One of four legs under an 8 kg drone. It joins a collar on the arm's tube to a foot. Sizes start where the leg's centre line crosses the tube's axis: x across the leg, outward positive; s down along it.
- The tube is 25 mm across. Its axis lies 21° off square to the leg, with s growing toward the outside of the aircraft.
- M3 bolts in the collar at (−12.9, 15.4), (9.1, 23.8) and (±8.5, 37) mm; the collar ends near s = 47 mm.
- A 3 mm pin holds the foot at s = 185 mm. The floor is at s = 241 mm.
- The leg leans 31° from upright.
- Touchdown at 1 m/s: 370 N straight up at the floor.
- Grass, mud and rain.

Of the 370 N, 317 N runs along the leg and 191 N across it. A flat blade set edge-on to the sideways part is strong where it must be, and its weak direction has only to resist buckling.

As a column fixed in the collar and free at the floor, 194 mm long, 4 mm sheet about 28 mm wide buckles at π² × 71,000 × 149 / (2 × 194)² = 0.7 kN. Buckling goes with the cube of thickness, so 3 mm would give way at about 0.3 kN, below what the landing asks.

In the plane of the blade the moment at the lower bolts is 191 N × 204 mm = 39 N m, about 72 MPa beside the holes. 7075-T6 leaves room for a leg that catches on a root.

The blade tapers from about 31 mm at the collar to 21 mm at its end, as the moment falls. Its top edge is cut parallel to the tube and 1 mm clear of it. All five holes are 3.4 mm, laser-cut with the outline.

CAD program (build123d, mm):

```python
"""Leg blade, laid flat. Origin and x are the brief's; s runs along -y."""

from build123d import *

CLEAR = {2: 2.4, 2.5: 2.9, 3: 3.4}  # clearance holes
DIHEDRAL = 10
LEG_LEAN = 31
COLLAR_BOLTS = (-6.5, 17)
COLLAR_BOLT_Z = -19
LEG_T = 4
LEG_HEAD, LEG_NECK = ((-15.5, -13.5), (22.5, -13.5)), 42  # in the collar, where all four bolts pass through it
LEG_FROM, LEG_TO, LEG_TOP_W, LEG_END_W = 30, 205, 32, 21
LEG_BOLT_X = 8.5
LEG_BOLT_AT = 37
FOOT_PIN_AT = 185
LEG_IN_COLLAR = Rot(0, DIHEDRAL - LEG_LEAN, 0)
LEG_BOLTS = [(LEG_IN_COLLAR * Pos(x, 0, -LEG_BOLT_AT)).position for x in (-LEG_BOLT_X, LEG_BOLT_X)]
COLLAR_HOLES = [(x, COLLAR_BOLT_Z) for x in COLLAR_BOLTS] + [(p.X, p.Z) for p in LEG_BOLTS]


def leg_width(along):
    return LEG_TOP_W + (LEG_END_W - LEG_TOP_W) * (along - LEG_FROM) / (LEG_TO - LEG_FROM)


def leg_outline(play=0.0):
    top, end = LEG_TOP_W / 2 + play, LEG_END_W / 2 + play
    return [(-top, -LEG_FROM), (-end, -LEG_TO), (end, -LEG_TO), (top, -LEG_FROM)]


def flat_place(x, z):
    at = (LEG_IN_COLLAR.inverse() * Pos(x, 0, z)).position
    return at.X, at.Z

with BuildPart() as blade:
    with BuildSketch() as flat:
        Polygon(flat_place(*LEG_HEAD[0]), (-leg_width(LEG_NECK) / 2, -LEG_NECK), *leg_outline()[1:3], flat_place(*LEG_HEAD[1]), align=None)
        fillet(flat.vertices(), 2)
        with Locations([*[flat_place(*at) for at in COLLAR_HOLES], (0, -FOOT_PIN_AT)]):
            Circle(CLEAR[3] / 2, mode=Mode.SUBTRACT)
    extrude(amount=LEG_T)

result = blade.part
```
